The outer side wall of a hull robot's drive module has an assembly window and a spare cable hole, and both must be covered against spray, paint chips and fingers once the module is fitted. Measured forward and up from the window's middle, the window is a slot 54 mm wide and 69 mm high, and the 24 mm hole lies at (41, 34). The wall is 4 mm thick and has M4 threads at (-29, -33), (33, -33), (-29, 54) and (33, 54). Screw heads 10.5 mm across stand on it at (60, 18), (60, -35), (-40, -53), (0, -53) and (40, -53). Nothing behind the window touches the cover, and it carries no load but knocks. We need 200 a year.

One flat plate covers both openings. I cut it by laser from 2 mm 5052, which stands up to salt spray, and powder coat it. At 2 mm, a 6 mm long M4 screw just fills the wall's 4 mm of thread.

The outline overlaps the slot by at least 8 mm and the cable hole by 6. It is 84 mm wide beside the window and steps out to 99 mm higher up, to take in the hole. The step is slanted because a screw head stands right beside it at (60, 18); a plain rectangle 99 mm wide would lie on that head. The step clears the head by 0.9 mm, and the plate can shift 0.25 mm on its screws. With both corners of the step 1 mm lower, the gap would be less than 0.2 mm, and the plate's edge could end up on the head. At this height the cable hole still has its overlap of 6. The lower edge, at -43, stays almost 5 mm above the row of heads beneath.

All corners have a 10 mm radius, so there is no point to catch a hose or a sleeve. The four holes are 4.5 mm, which gives the screws some play.

CAD program (OpenSCAD, mm):

```openscad
// Window cap, seen with x forward and y up. The window's middle lies at (70, 180).

$fn = 96;
eps = 0.01;

CLEAR_4 = 4.5;
CAP_T = 2;
CAP_OUTLINE = [[30, 137], [114, 137], [114, 193], [129, 205], [129, 244], [30, 244]];
CAP_R = 10;
CAP_SCREWS = [[41, 147], [103, 147], [41, 234], [103, 234]];

// Rounds the outer corners, then the inner ones.
module round_corners(r) {
    offset(r = -r) offset(delta = r)
        offset(r = r) offset(delta = -r)
            children();
}

module window_cap() {
    difference() {
        linear_extrude(CAP_T)
            round_corners(CAP_R)
                polygon(CAP_OUTLINE);
        for (p = CAP_SCREWS)
            translate([p[0], p[1], -eps])
                cylinder(d = CLEAR_4, h = CAP_T + 2 * eps);
    }
}

window_cap();
```
